This is the face on which a robot carries its welding torch, up to 6 kg, and it turns with up to 15 N m. Measured from the wrist's centre, its front lies at 83 mm and offers the torch a 44 mm pilot bore, six M4 threads on a 55 mm circle and a 4 mm dowel at 33.5 mm radius. Behind, it fits over a 60 mm spindle that ends at 63.9 mm, with six M3 threads on a 52 mm circle, and clamps a bearing's inner ring at 61 mm; a 65 × 80 × 8 shaft seal runs on it from 66.5 mm, in a fixed cap that ends at 75 mm. Spatter and dust reach it, and its zero position must be visible, by a 4 mm key that fits a notch in its rim, 90° from the dowel, and one in the cap; 300 a year.

Spindle and seal fix the rear: a 60 mm socket, 3 mm deep, inside a 65 mm neck whose end presses on the bearing's ring. The spindle stops 0.1 mm short of the socket's floor, so that the screws clamp the ring. In front the neck widens to an 82 mm disc, 7 mm thick, which covers the seal and clears the fixed cap by 1 mm.

Both sets of screws sit at nearly the same radius, so they alternate, 30° apart. The M3 heads are sunk 1 mm below the face to let the torch lie flat. Six M3 with 4 kN each hold about 75 N m by friction, five times the peak.

A seal lip would soon wear a groove in aluminium. C45 steel takes a ground track and holds the small M4 threads through many torch changes. Left soft, it would groove too where dust reaches the lip, so the track is induction-hardened to at least 55 HRC. The flange is turned from tube, its track hardened and ground; then it is drilled, tapped and reamed, and blackened against rust. A 4 mm notch in the rim marks zero.

The part in CadQuery (millimetres):

```python
"""Tool flange. Its z is the wrist's X, from the wrist's centre toward the torch."""

import math
import cadquery as cq

PITCH = {3: 0.5, 4: 0.7, 5: 0.8, 6: 1, 8: 1.25, 10: 1.5, 12: 1.75, 16: 2}  # ISO 261, coarse
CLEARANCE = {3: 3.4, 4: 4.5, 5: 5.5, 6: 6.6, 8: 9, 10: 11, 12: 13.5, 16: 18}  # ISO 273, medium; M16 is 0.5 wider
COUNTERBORE = {3: 6, 4: 8, 5: 10, 6: 11, 8: 15, 10: 18, 12: 20, 16: 32}
LEAD = 0.5  # lead-in chamfer


class Bolts:
    """A group of screws. It is laid on the face where two pieces meet, whose normal points to the heads."""

    def __init__(self, m, length, grip, spots, pin=()):
        self.m = m
        self.length = length
        self.grip = grip  # from that face to the heads
        self.spots = spots
        self.pin = pin  # x, y and diameter of a dowel that clocks the joint

    @property
    def depth(self):
        return self.length - self.grip + 2 * PITCH[self.m]


def polar(r, angle):
    return r * math.cos(math.radians(angle)), r * math.sin(math.radians(angle))


def circle_of(pcd, count, start=0.0):
    return [polar(pcd / 2, start + 360 * k / count) for k in range(count)]


FLANGE_X = 83  # wrist's centre to the tool flange
NARROW_KEY = 4
MARK_L = 20

WRIST_BORE = 44
TWIST_WHEEL_END = 52
ROLLER, ROLLER_X = (60, 76, 8), TWIST_WHEEL_END + 1  # slim crossed roller bearing
FLANGE_SEAL, FLANGE_D, FLANGE_T, FLANGE_SOCKET = (65, 80, 8), 82, 7, 3
SPINDLE_END = ROLLER_X + ROLLER[2] + FLANGE_SOCKET  # the socket's floor, 0.1 past the spindle, in the wrist's frame
SPINDLE_BOLTS = Bolts(3, 20, 15, circle_of(52, 6))
TOOL_BOLTS = Bolts(4, 25, 17, circle_of(55, 6, 30), (33.5, 0, 4))

ROLLER_END = ROLLER_X + ROLLER[2]
TOOL_FLANGE_PROFILE = [(ROLLER[0] / 2 + 0.01, ROLLER_END), (FLANGE_SEAL[0] / 2 - 0.6, ROLLER_END), (FLANGE_SEAL[0] / 2, ROLLER_END + 2),
                       (FLANGE_SEAL[0] / 2, FLANGE_X - FLANGE_T),
                       (FLANGE_D / 2, FLANGE_X - FLANGE_T), (FLANGE_D / 2, FLANGE_X), (WRIST_BORE / 2, FLANGE_X),
                       (WRIST_BORE / 2, SPINDLE_END), (ROLLER[0] / 2 + 0.01, SPINDLE_END)]

flange = (
    cq.Workplane("XZ")
    .polyline(TOOL_FLANGE_PROFILE).close()
    .revolve(360, (0, 0, 0), (0, 1, 0))
    # rim, bore and socket
    .edges(cq.selectors.RadiusNthSelector(-1)).chamfer(LEAD)
    .faces(">Z").edges(cq.selectors.RadiusNthSelector(0)).chamfer(LEAD)
    .faces("<Z").edges(cq.selectors.RadiusNthSelector(0)).chamfer(0.3)
)

flange = (
    flange.faces(">Z").workplane(origin=(0, 0, FLANGE_X))
    # spindle's screws, their heads sunk in the front
    .pushPoints(SPINDLE_BOLTS.spots)
    .cboreHole(CLEARANCE[SPINDLE_BOLTS.m], COUNTERBORE[SPINDLE_BOLTS.m], FLANGE_X - SPINDLE_END - SPINDLE_BOLTS.grip)
    # tool's screws and dowel
    .pushPoints(TOOL_BOLTS.spots).hole(TOOL_BOLTS.m, TOOL_BOLTS.depth)
    .pushPoints([TOOL_BOLTS.pin[:2]]).hole(TOOL_BOLTS.pin[2], TOOL_BOLTS.pin[2] + 1)
    # zero mark at the rim
    .pushPoints([(0, FLANGE_D / 2 - 1 + MARK_L / 2)])
    .slot2D(MARK_L + NARROW_KEY, NARROW_KEY, 90).cutBlind(-FLANGE_T)
)

result = flange
```
